Mains parts need a floor that shuts them off from the soldering station below. It is welded into a sheet-steel cabinet; 200 a year.

Datum: the left wall's face and the cabinet's rear plane; positions are (right, forward), mm. The right wall is at 178.8. In front the floor meets a sloping hood, 227.4 forward at its upper face.

On it stand:
- a 0.25 kg power supply, M3 from below, at 27.8/101.8 right, 39/101 forward
- five M4 earth studs, 177 forward, 17 apart, the middle one at 89.4

Through it pass an M12 cable gland at (149.8, 17) and an earth lead, in a grommet for a 5 mm hole, at (125.8, 12).

The removable rear cover is screwed on with M4 at 14.8 and 167.8 right, 8.5 above the floor's underside.

The load is a 0.25 kg supply, so 1.2 mm DC01 is plenty, and it welds to the walls on both sides. The sheet is laser-cut with every hole in it, then bent once.

That bend turns up a 17 mm lip along the rear. It stiffens the free edge and gives the cover something to screw to: two 5.4 mm holes, at half its height, take clinch nuts.

The front edge ends where the upper face touches the slope, so no bevel is needed. The supply's holes are 4 mm for M3 screws, which leaves room for welding distortion. The earth studs clinch into five 4 mm holes in a row, one stud for each lead. The gland gets 12.5 mm and the earth lead's grommet 5 mm. Coating follows with the cabinet, the studs' seats masked.

The part in CadQuery (millimetres):

```python
"""Bay roof. Shuts the mains compartment off from the station's bay.

Origin: in the floor's underside, 10.2 left of the left wall's face and 155 forward of the rear plane; x runs right, y to the rear, z up.
"""

import math
import cadquery as cq

CLINCH_HOLE = {3: 4.2, 4: 5.4, 5: 6.4}
GLAND_HOLE = 12.5
BASE_W = 378
BASE_REAR = 155
SHEET, BEND_R = 1.2, 1.2
CAB_X, CAB_FRONT, CAB_H = BASE_W / 2 + SHEET, 14, 262
LIP = 17
CONSOLE_X, CONSOLE_FRONT, KNEE_H = 9, -77, 140
CONSOLE_MID = (CONSOLE_X + CAB_X) / 2
SLOPE = math.atan2(CAB_H - KNEE_H, CAB_FRONT - CONSOLE_FRONT)
BAY_ROOF_H = 143
MAINS_HOLE = (160, 138)
EARTH_HOLE = (136, 143)
COVER_BAY = [(x, LIP / 2) for x in (25, 178)]
SUPPLY_AT = (75, 85)  # on the bay roof
EARTH_STUDS = [(CONSOLE_MID + 17 * k, -22) for k in range(-2, 3)]  # one for each earth lead, under an opening in the hood through which their nuts are reached
SUPPLY_HOLES = [(x, y) for x in (-37, 37) for y in (-31, 31)]  # its maker lets a screw in by 2 mm at most

front = CONSOLE_FRONT + (BAY_ROOF_H + SHEET - KNEE_H) / math.tan(SLOPE) + SHEET / math.sin(SLOPE)
bend = BEND_R + SHEET  # the bend's outer radius

# The bent sheet: the floor and the lip at its rear
roof = (
    cq.Workplane("YZ", origin=(CONSOLE_X + SHEET, 0, 0))
    .moveTo(front, 0)
    .lineTo(BASE_REAR - bend, 0)
    .tangentArcPoint((BASE_REAR, bend), relative=False)
    .lineTo(BASE_REAR, LIP)
    .lineTo(BASE_REAR - SHEET, LIP)
    .lineTo(BASE_REAR - SHEET, bend)
    .tangentArcPoint((BASE_REAR - bend, SHEET), relative=False)
    .lineTo(front, SHEET)
    .close()
    .extrude(BASE_W / 2 - CONSOLE_X - SHEET)
)

# Holes in the floor
roof = (
    roof.copyWorkplane(cq.Workplane("XY", origin=(0, 0, SHEET)))
    .pushPoints([MAINS_HOLE])
    .hole(GLAND_HOLE, SHEET)
    .pushPoints([EARTH_HOLE])
    .hole(5, SHEET)
    .pushPoints(EARTH_STUDS)
    .hole(4, SHEET)
    .pushPoints([(SUPPLY_AT[0] + x, SUPPLY_AT[1] + y) for x, y in SUPPLY_HOLES])
    .hole(4, SHEET)
)

# Clinch holes in the lip
roof = (
    roof.copyWorkplane(cq.Workplane("XZ", origin=(0, BASE_REAR - SHEET, 0)))
    .pushPoints(COVER_BAY)
    .hole(CLINCH_HOLE[4], SHEET)
)

result = roof
```
